- Couples two hollow shafts end to end in a robot's forearm, so the wrist can be pulled off. Torque up to 81 N m.
- Both shafts: 30 mm involute spline, module 1, 28 teeth, 25°.
- From the first shaft's shoulder: its spline runs from 10 to 26 mm and ends there. The second shaft's runs from 30 to 46, and its shoulder is at 56. Both shoulders are 30 mm in diameter, with a 25.4 mm neck between each and its spline.
- The shoulders must keep the coupling in place, with a little end play.
- It turns inside another tube, bore 36 mm, that runs at a different speed.
- Greased; no access once built in.
- One per robot, 300 robots a year.

The room round the splines is thin: 30 mm shafts inside a 36 mm bore. An outside diameter of 34 mm leaves 1 mm all round to the other tube and 2 mm of wall over the spline.

That wall is enough. At 81 N m the shear stress is about 27 MPa, little for 42CrMo4.

The sleeve is 55.5 mm long, so with its chamfers it floats about 1 mm between the shoulders and needs no clip. Each shaft engages over its full 16 mm and 1.5 mm of tooth depth, and with all 28 teeth sharing the load they see roughly 8.5 MPa.

One spline runs right through, so a single pass of the broach makes both halves in line. It centres on the shafts' tooth tips with 0.04 mm of clearance. Both mouths are chamfered to lead the shafts in. The rest is plain turning and drilling.

The model, in build123d:

```python
"""A5 muff."""

import math
from build123d import *

SLIP = 0.04


def polar(radius, angle, centre=(0, 0)):
    return centre[0] + radius * math.cos(math.radians(angle)), centre[1] + radius * math.sin(math.radians(angle))


def level(axis, height):
    """The sketch plane across an axis: (y, z) across X, (x, z) across Y, (x, y) across Z."""
    return {"X": Plane.YZ.offset(height), "Y": Plane.XZ.offset(-height), "Z": Plane.XY.offset(height)}[axis]


SHAFTS = {"A4": dict(d=45, bore=36, start=-70, end=843, splines=(32, 18)),
          "A5": dict(d=30, bore=20, start=-104, end=766, splines=(32, 16)), "A5 spindle": dict(d=30, bore=20, start=770, end=1164, splines=(16, 20)),
          "A6": dict(d=15, bore=0, start=-160, end=733, splines=(36, 22)), "A6 spindle": dict(d=15, bore=0, start=734, end=1185, splines=(22,))}
MUFFS, END_FLOAT = {"A5": 34, "A6": 19}, 0.5  # a splined muff, between two shoulders, couples each inner shaft to its spindle in the wrist
SPLINE_PRESSURE = 25
RUN_OUT = 10
CUT = Mode.SUBTRACT
WAYS = {"X": (1, 0, 0), "Y": (0, 1, 0), "Z": (0, 0, 1)}


def outline(points):
    """A polygon; a third number rounds that corner."""
    flat = [p[:2] for p in points]
    area = sum(a[0] * b[1] - a[1] * b[0] for a, b in zip(flat, flat[1:] + flat[:1]))
    with BuildSketch() as sketch:
        Polygon(*(flat if area > 0 else flat[::-1]), align=None)
        for u, v, radius in (p for p in points if len(p) == 3):
            fillet(sketch.vertices().sort_by_distance((u, v, 0))[0], radius)
    return sketch.sketch


def slab(axis, sketch, start, end, mode=Mode.ADD):
    extrude(level(axis, min(start, end)) * sketch, abs(end - start), dir=WAYS[axis], mode=mode)


def spin(axis, profile, at=(0, 0), mode=Mode.ADD):
    """Revolves (radius, height) points about an axis through at."""
    origin = level(axis, 0).from_local_coords(at)
    out = Vector({"X": (0, 0.6, -0.8), "Y": (-0.6, 0, -0.8), "Z": (-0.8, -0.6, 0)}[axis])
    revolve(Plane(origin, out, out.cross(Vector(WAYS[axis]))) * outline(profile), Axis(origin, WAYS[axis]), mode=mode)


def gap_angle(radius, teeth, module, backlash, pressure):
    """Half the angle of the gap between two involute teeth, at a radius."""
    pitch_radius, pressure = module * teeth / 2, math.radians(pressure)
    roll = math.acos(min(pitch_radius * math.cos(pressure) / radius, 1))
    return math.degrees((math.pi * module / 2 + backlash) / (2 * pitch_radius) + math.tan(roll) - roll - math.tan(pressure) + pressure)


def spline_broach(diameter, fit):
    """The outline of a splined bore, which centres its shaft on the tips of the teeth; fit is the clearance there."""
    teeth = diameter - 2
    flank = [(r, 180 / teeth - gap_angle(r, teeth, 1, -0.03, SPLINE_PRESSURE)) for r in (teeth / 2 - 0.5, teeth / 2 + 0.2, (diameter + fit) / 2)]
    return [polar(r, 360 * k / teeth + side * half) for k in range(teeth) for side in (-1, 1) for r, half in flank[::-side]]


def splined_bore(diameter, start, end, fit=SLIP):
    slab("Z", outline(spline_broach(diameter, fit)), start, end, CUT)


def shaft_splines(axis):
    shaft = SHAFTS[axis]
    return [sorted((z, z + way * length)) for z, way, length in zip((shaft["start"], shaft["end"]), (1, -1), shaft["splines"])]


def muff_span(axis):
    return shaft_splines(axis)[1][0] - RUN_OUT, shaft_splines(f"{axis} spindle")[0][1] + RUN_OUT - END_FLOAT


def muff_profile(axis):
    (start, end), r = muff_span(axis), SHAFTS[axis]["d"] / 2
    mouth = [(r - 2, 2.3), (r + 0.3, 0), (MUFFS[axis] / 2, 0)]
    return mouth + [(radius, end - start - z) for radius, z in mouth[::-1]]


axis = "A5"

start, end = muff_span(axis)
with BuildPart() as part:
    spin("Z", muff_profile(axis))
    splined_bore(SHAFTS[axis]["d"], 0, end - start)

result = part.part
```
